This shaft takes 7 N m from a belt wheel on its top and passes it to a steel pinion below, inside a robot arm's roll drive. Heights count from the underside of the lower of two 6901 bearings (bore 12 mm), which lie at 0 to 6 and 37 to 43 in a fixed bracket that ends at 43; the pinion fills the 31 mm between them, has a keyway for a square-ended 4 × 4 × 16 key, and is pulled sideways by 443 N. The wheel has a recess 46 mm across, 3.5 deep, with its floor at 47.5 and six countersunk M3 holes on a 39 mm circle, its belt pulls 148 N at height 45, the same way as the pinion's, an M4 screw and washer clamp the stack from below, and 150 shafts are needed each year.

I turn shaft and flange in one piece from C45 and blacken it, so the wheel's seat runs true to the journal. One diameter, 11.99 mm, takes both bearings and the pinion as a light push fit. A 15.5 mm collar bears on the upper inner ring. The shaft ends 0.5 mm above the lower ring's face, so the washer clamps rings and pinion together and not the shaft's end.

The flange is 46 × 3.5 mm, fills the wheel's recess and stays 1 mm clear of the bracket. Six M3 screws hold at least 20 N m by friction, so only the pinion needs a key. The keyseat is 2.5 mm deep. On the pinion's side the key bears on 1.5 × 16 mm: 7,000 / 6 / 24 = 49 MPa.

At the keyseat the belts bend the shaft with about 3.7 N m, which is 3,700 / 132 = 28 MPa.

CAD program (FreeCAD, mm):

```python
"""Idler shaft, upright as fitted; z = 0 lies 1.5 mm below the underside of the lower bearing."""

import math
import FreeCAD as App
import Part
from FreeCAD import Vector

SLIP = 0.04  # off a pilot's diameter
GRIP = 0.01  # on a pressed bearing journal, and off one that is pushed in and clamped
LEAD_IN = 0.5
PITCH = {3: 0.5, 4: 0.7, 5: 0.8}  # screws go in with medium threadlocker
DRILL_POINT = 140


def circle(d, count):
    angles = [math.radians(360 * k / count) for k in range(count)]
    return [(d / 2 * math.cos(a), d / 2 * math.sin(a)) for a in angles]


def half_section(corners):
    """Half of a turned section from (diameter, z) corners; a third value chamfers the corner, or rounds it if negative."""
    points = [Vector(c[0] / 2, 0, c[1]) for c in corners]
    edges = []
    last = points[-1]
    for i, corner in enumerate(corners):
        p = points[i]
        size = corner[2] if len(corner) > 2 else 0
        before = (points[i - 1] - p).normalize()
        after = (points[(i + 1) % len(points)] - p).normalize()
        start = p + before * abs(size)
        end = p + after * abs(size)
        edges.append(Part.LineSegment(last, start).toShape())
        if size > 0:
            edges.append(Part.LineSegment(start, end).toShape())
        elif size < 0:
            # the corners are square
            middle = p + (before + after) * (abs(size) * (1 - math.sqrt(0.5)))
            edges.append(Part.Arc(start, middle, end).toShape())
        last = end
    return Part.Face(Part.Wire(edges))


def turned(corners):
    return half_section(corners).revolve(Vector(0, 0, 0), Vector(0, 0, 1), 360)


def tapped_blind(size, depth, z):
    """A blind tapped hole on the axis, going up from z."""
    core = size - PITCH[size]
    deep = depth + 3 * PITCH[size]  # how deep the drill's full diameter goes
    tip = deep + core / 2 / math.tan(math.radians(DRILL_POINT / 2))
    return turned([(0, z), (size, z), (size, z + depth), (core, z + depth), (core, z + deep), (0, z + tip)])


IDLER_BEARING_BORE = 12
IDLER_BEARING_WIDTH = 6
YOKE_LEDGE = 1.5
PINION_L = 31  # over its hubs, which the bearings' inner rings clamp
YOKE_UPPER = YOKE_LEDGE + IDLER_BEARING_WIDTH + PINION_L
YOKE_H = YOKE_UPPER + IDLER_BEARING_WIDTH
SECOND_Z = YOKE_UPPER - PINION_L / 2
IDLER_COLLAR = 15.5
IDLER_KEY = 4
# the wheel is screwed to the head: 20 N m by friction against a peak of 7
IDLER_HEAD_D = 46
IDLER_HEAD_LOW = YOKE_H + 1
IDLER_HEAD_T = 3.5
IDLER_HEAD_PCD = 39
IDLER_HEAD_COUNT = 6
IDLER_TOP = IDLER_HEAD_LOW + IDLER_HEAD_T
IDLER_END = YOKE_LEDGE + 0.5  # the shaft ends inside the lower bearing, so that the end screw clamps bearings and pinion
PINION_KEY_L = 16
IDLER_KEY_SEAT = IDLER_BEARING_BORE / 2 - 2.5  # DIN 6885
IDLER_PROFILE = [
    (0, IDLER_END),
    (IDLER_BEARING_BORE - GRIP, IDLER_END, LEAD_IN),
    (IDLER_BEARING_BORE - GRIP, YOKE_H),
    (IDLER_COLLAR, YOKE_H),
    (IDLER_COLLAR, IDLER_HEAD_LOW, -0.5),
    (IDLER_HEAD_D - SLIP, IDLER_HEAD_LOW),
    (IDLER_HEAD_D - SLIP, IDLER_TOP, LEAD_IN),
    (0, IDLER_TOP),
]
IDLER_POINTS = circle(IDLER_HEAD_PCD, IDLER_HEAD_COUNT)

shaft = turned(IDLER_PROFILE)
shaft = shaft.cut(tapped_blind(4, 10, IDLER_END))
for x, y in IDLER_POINTS:
    shaft = shaft.cut(Part.makeCylinder(3 / 2, IDLER_HEAD_T, Vector(x, y, IDLER_HEAD_LOW)))

# DIN 6885 keyseat for the pinion
seat = IDLER_KEY_SEAT
r = IDLER_KEY / 2
low = SECOND_Z - PINION_KEY_L / 2
high = SECOND_Z + PINION_KEY_L / 2
slot = Part.Wire([
    Part.LineSegment(Vector(seat, r, low), Vector(seat, r, high)).toShape(),
    Part.Arc(Vector(seat, r, high), Vector(seat, 0, high + r), Vector(seat, -r, high)).toShape(),
    Part.LineSegment(Vector(seat, -r, high), Vector(seat, -r, low)).toShape(),
    Part.Arc(Vector(seat, -r, low), Vector(seat, 0, low - r), Vector(seat, r, low)).toShape(),
])
shaft = shaft.cut(Part.Face(slot).extrude(Vector(IDLER_KEY, 0, 0)))

result = shaft
Part.show(result)
```
